Seal the lid of a motor's terminal box against dust and oil mist. Installers open it to connect the supply, so it must survive being lifted off and put back.

Dimensions are from the centre of the box. Its rim is 75.5 mm square with 4 mm corner radii. The rim is 2.2 mm wide along the sides, about 6 mm beside the cable entry, and widens to pads of about 9.3 mm square in the corners. M3 screws sit at (±32.5, ±32.5). Round each one a metal boss on the lid, 6 mm across at the tip and 6.1 at the root, reaches down to the pad and stops the lid 1.2 mm above the rim. Inside the rim, at its own height, there is at least 4 mm of free room. 6,000 a year.

A 2.2 mm strip of rubber would match the rim, but it would be limp to handle and could slip off the edge. I make the band 3.5 mm wide, so it overhangs the narrow rim by 1.3 mm and still covers it if it lies a little off.

The material is NBR sheet, 1.5 mm thick. The lid's bosses stop it at 1.2 mm, a squeeze of 20%, so tightening harder cannot crush it and it can be used again.

In the corners the band grows to pads 11.5 mm square. Each has a 6.4 mm hole, 0.15 to 0.2 mm clear of the boss all round, so no rubber gets under the metal. The four bosses come with the lid, so they keep the gasket in place only once they are in its holes. Until then it lies loose on the rim, and nobody can centre it to 0.2 mm by eye. So the installer must shift the lid until all four bosses drop into the holes, then slide lid and gasket together over the screw holes before driving the screws, or a boss will land on rubber. The narrowest web, between hole and outer edge, is about 2 mm, which a steel-rule die can still cut cleanly.

The part in CadQuery (millimetres):

```python
"""Lid gasket."""

import cadquery as cq

BOX_W = 75.5
BOX_R = 4
RUBBER = 1.5
LID_BOSS = 6
LID_SCREWS = [(x, y) for x in (-32.5, 32.5) for y in (-32.5, 32.5)]


def box_room(wall, pad):
    return (
        cq.Workplane("XY")
        .rect(BOX_W - 2 * wall, BOX_W - 2 * wall)
        .extrude(RUBBER)
        .rarray(BOX_W, BOX_W, 2, 2)
        .rect(2 * pad, 2 * pad)
        .cutThruAll()
        .edges("|Z")
        .fillet(3)
    )


gasket = (
    cq.Workplane("XY")
    .rect(BOX_W, BOX_W)
    .extrude(RUBBER)
    .edges("|Z")
    .fillet(BOX_R)
    .cut(box_room(3.5, 11.5))
)
screws = (
    cq.Workplane("XY")
    .pushPoints(LID_SCREWS)
    .circle(LID_BOSS / 2 + 0.2)
    .extrude(RUBBER)
)

result = gasket.cut(screws)
```
